For engraving, pupils push a flat blank into a corner on a milling machine's sacrificial board and tape it down, and this part is the corner, needed 200 times a year. The board is 196 x 150 mm, cut from 3 mm acrylic; the corner belongs at its rear left, blanks of up to 160 x 115 mm must lie wholly on the board, and the part has to resist a 20 N push from the side. A wrongly set cutter may run into it, which must harm neither the cutter nor the table, and it's thrown away with the board when that is worn.

Something that a cutter may hit has to be soft and cheap. I cut it by laser from 3 mm acrylic, as thick as the board but in a lighter colour, so that the corner shows.

It is an L with two 80 mm legs, 17 mm wide. Set 15 mm in from the board's rear and left edges, its inner corner leaves 164 x 118 mm of board, a little more than the largest blank.

Double-sided tape holds it. The L has about 2,400 mm² of face, so a 20 N push is under 0.01 MPa on the tape. Screws would put metal in the cutter's way. The tape also peels off when the board is changed.

The model, in FreeCAD:

```python
"""Fence. A corner that locates blanks on the spoilboard."""

import FreeCAD as App
import Part
from FreeCAD import Vector

BOARD_SIZE = (196, 150, 3)
FENCE_L = 80
FENCE_W = 17

points = [(0, 0), (0, -FENCE_L), (FENCE_W, -FENCE_L), (FENCE_W, -FENCE_W), (FENCE_L, -FENCE_W), (FENCE_L, 0)]
outline = Part.makePolygon([Vector(u, v, 0) for u, v in points + points[:1]])
fence = Part.Face(outline).extrude(Vector(0, 0, BOARD_SIZE[2]))

result = fence
Part.show(result)
```
